- Floor contact for one toe of a walking machine's foot. Each foot has four toes; half of them are mirror images of the rest.
- Datum: the middle of the foot, x along it, y sideways.
- The part is glued under a flat steel toe plate. The toe's sides run from (181.6, 95) to (232, 165) and from (255, 35) to (325, 165). Its tip lies at y = 165, and its corners have a 5 mm radius.
- A load cell presses on the plate from above at (256, 130). The floor's push should be centred there.
- Screw heads stand 2.75 mm below the plate near (244, 24). They must not touch the floor.
- Load: up to 6.7 kN if one toe carries the whole machine.
- Smooth, dry hall floors; no scratches, no slipping.
- 40 a year.

Rubber grips a hall floor and keeps steel off it. I cut the pad from 4 mm NBR sheet. Four millimetres holds the 2.75 mm screw heads 1.25 mm clear of the floor.

The outline follows the toe's two sides and its tip, and stops inward at y = 95. It then reaches 35 mm either way from the load cell's y = 130, and at that height its middle lies at x = 256.5. The floor's push therefore passes almost straight into the cell.

The pad is 70 mm long, and 93 to 106 mm wide: about 6,950 mm². With the whole machine on one toe, the pressure is 6,700 / 6,950 = 0.96 MPa, which solid rubber sheet bears.

Both faces are plain. Turned over, the same pad fits a mirrored toe, so one outline serves all eight. Corners of 5 mm match the steel and give no point for peeling to start.

The part in build123d (millimetres):

```python
"""Sole pad, drawn on edge: z here is the brief's y, and the thickness runs along y, 2 mm either way from 0."""

from build123d import *

def side(y):
    """A sketch plane in x and z; it extrudes toward -y."""
    return Plane.XZ.offset(-y)


def outline(points, mode=Mode.ADD):
    area = sum(a[0] * b[1] - b[0] * a[1] for a, b in zip(points, [*points[1:], points[0]]))
    Polygon(*(points if area > 0 else points[::-1]), align=None, mode=mode)


PAD = 4
FOOT_Y = 165
WAIST = 72
SOLE_QUARTER = [(0, WAIST), (165, WAIST), (232, FOOT_Y), (325, FOOT_Y), (255, 35), (255, 0)]  # from the middle of the foot
PAD_Y = 95


def toe_outline():
    """A toe's outline from the pad's inner edge to the tip."""
    root, tip, far_tip, far_root = SOLE_QUARTER[1:5]
    start, end = ((x1 + (x2 - x1) * (PAD_Y - y1) / (y2 - y1), PAD_Y) for (x1, y1), (x2, y2) in ((root, tip), (far_root, far_tip)))
    return [start, tip, far_tip, end]


with BuildPart() as pad:
    with BuildSketch(side(PAD / 2)) as sketch:
        outline(toe_outline())
        fillet(sketch.vertices(), 5)
    extrude(amount=PAD)

result = pad.part
```
